A mower deck rises and falls on bell cranks. This one sits at the front on each side, and also takes the actuator's push. Points are from its frame pivot, in the plane in which it swings:

- frame pivot: a fixed journal, 16 in diameter;
- actuator and link rod: a 10 mm pin, 90 above; the rod's clevis straddles the crank with a slot 10 wide; the actuator pushes on the pin 31 outside the crank's middle, and a second plate, welded to the cross tube, holds the pin's outer end;
- deck: hangs from a 16 mm sleeve clamped to the inner face by one M8 bolt, 148 behind and 26 below;
- a 22 mm cross tube joins the left and right cranks, 36 ahead and 119 above.

It swings 40 degrees back and 27 forward. The actuator gives up to 1,500 N. A frame rail runs 10 outside the crank's outer face. Grit and wash water get everywhere, and hands come near. Quantity: 1,200 a year.

All four holes lie in one plane, and the second plate and the cross tube take the offset of the actuator's push, so a flat plate does the job: S235, laser-cut, 8 thick. That passes the clevis slot with 1 a side, and it matches an 8 long lined bush, 16 × 18, pressed into the pivot. The laser cuts that bore 0.5 small and it is then reamed to 18 H7, because a cut bore is too uneven to hold a bush. The lining needs no grease, which would hold grit.

The actuator's moment is 1,500 × 90 = 135 N m. The pivot eye has a 19 radius; across its 18 bore the section modulus is about 1,720 mm³, so stress stays near 80 MPa. The push's offset adds 1,500 × 31 = 46.5 N m sideways; the second plate leads this into the cross tube, which with its 2.5 wall bears it at about 70 MPa. A 15 radius fills the inner corner between lever and arm.

The deck's hole is tapped M8, because a lock nut and the bolt's tail would not fit in the 10 beside the rail. The cross tube passes through a 22.4 hole and is welded there, which ties both sides together.

The plate is symmetrical through its thickness, so the same part fits left and right. It is tumbled so that no cut edge is sharp, and painted after welding, with bores and thread masked, because bare S235 would rust in the wash water.

The part in build123d (millimetres):

```python
"""Front crank."""

from math import acos, atan2, cos, degrees, hypot, radians, sin
from build123d import *

CRANK_T = 8
CRANK_HUB_R = 19
CRANK_EYE_R = 15
LEVER = (0, 90)
BAR = (36, 119)
ARM_L, ARM_DROP = 150, 10
ARM = (-ARM_L * cos(radians(ARM_DROP)), -ARM_L * sin(radians(ARM_DROP)))
BAR_HOLE = 22.4
BAR_EYE_R = 17
BUSH_D = 18
PIN_HOLE = 10


def polar(r, angle):
    return (r * cos(radians(angle)), r * sin(radians(angle)))


def runs(circles):
    """For each circle (u, v, r), taken anticlockwise, the direction of the outward normal of the straight that leaves it."""
    return [degrees(atan2(b[1] - a[1], b[0] - a[0]) - acos((a[2] - b[2]) / hypot(b[0] - a[0], b[1] - a[1]))) for a, b in zip(circles, [*circles[1:], circles[0]])]


def loop(*circles):
    """The edges of a band drawn tight round circles (u, v, r), anticlockwise, from the first straight on."""
    normals, edges = runs(circles), []
    on = lambda c, angle: Vector(c[0], c[1]) + Vector(*polar(c[2], angle))
    for k, (circle, normal) in enumerate(zip(circles, normals)):
        after, next_normal = circles[(k + 1) % len(circles)], normals[(k + 1) % len(circles)]
        edges.append(Edge.make_line(on(circle, normal), on(after, normal)))
        edges.append(Edge.make_three_point_arc(on(after, normal), on(after, normal + (next_normal - normal) % 360 / 2), on(after, next_normal)))
    return edges


def hull(*circles):
    return Face(Wire(loop(*circles)))


with_bar = True

with BuildPart() as plate:
    with BuildSketch(Plane.YZ) as sketch:
        add(hull((0, 0, CRANK_HUB_R), (*LEVER, CRANK_EYE_R)))
        add(hull((0, 0, CRANK_HUB_R), (*ARM, CRANK_EYE_R)))
        fillet(sketch.vertices().sort_by_distance((-CRANK_HUB_R, CRANK_HUB_R))[0], 15)
        if with_bar:
            add(hull((*LEVER, CRANK_EYE_R), (*BAR, BAR_EYE_R)))
            with Locations(BAR):
                Circle(BAR_HOLE / 2, mode=Mode.SUBTRACT)
        Circle(BUSH_D / 2, mode=Mode.SUBTRACT)
        with Locations(LEVER):
            Circle(PIN_HOLE / 2, mode=Mode.SUBTRACT)
        with Locations(ARM):
            Circle(8 / 2, mode=Mode.SUBTRACT)  # tapped M8
    extrude(amount=CRANK_T / 2, both=True)

result = plate.part
```
